- Function: passes the pull of one M20 bolt to a tapered coupling and draws it onto the end of a vertical shaft.
- Coupling: its end face has a 50.7 mm bore, with two opposed keyways 18 mm wide that reach 33.3 mm from the axis. The face lies at the bottom of a 74 mm recess, 83 mm deep.
- Shaft: its end stays 3 mm behind that face, and must not be touched.
- Bolt: M20 × 60, with a lock washer 30.7 mm across.
- Force: 80 kN when tightened, then steady.
- Surroundings: sewage, next to stainless steel.
- Needed: 40 a year.

The bolt presses near the middle, while the coupling supports only the rim, so this ring bends like a dish. That sets its thickness.

The force acts at about 13 mm radius and the support at about 30 mm. On a cut across the middle, the ring has metal on both sides of its hole, and each side carries 80,000 × 17.2 / 2π = 219 N m. At 15.9 mm thick, that section of 24 mm by 15.9 mm carries it at 145 MPa when fully used, below the 205 MPa yield of 316. At 12.7 mm it would need 226 MPa and would dish.

The outside is 70 mm. That covers the keyways, whose corners lie on a 69 mm circle, and leaves 2 mm all round in the recess. The 22 mm hole clears the bolt.

A flat ring is a plain laser cut from plate. 316 matches the coupling and resists the sewage.

The model, in FreeCAD:

```python
"""End washer."""

import FreeCAD as App
import Part
from FreeCAD import Vector


PLATE_16 = 15.88
CLEAR = {3: 3.2, 4: 4.5, 5: 5.5, 6: 6.6, 8: 9, 10: 11, 12: 13.5, 16: 17.5, 20: 22}
END_WASHER_D = 70
END_WASHER_T = PLATE_16


bore = CLEAR[20]
outside = END_WASHER_D
height = END_WASHER_T

result = Part.makeCylinder(outside / 2, height).cut(Part.makeCylinder(bore / 2, height + 2, Vector(0, 0, -1)))
Part.show(result)
```
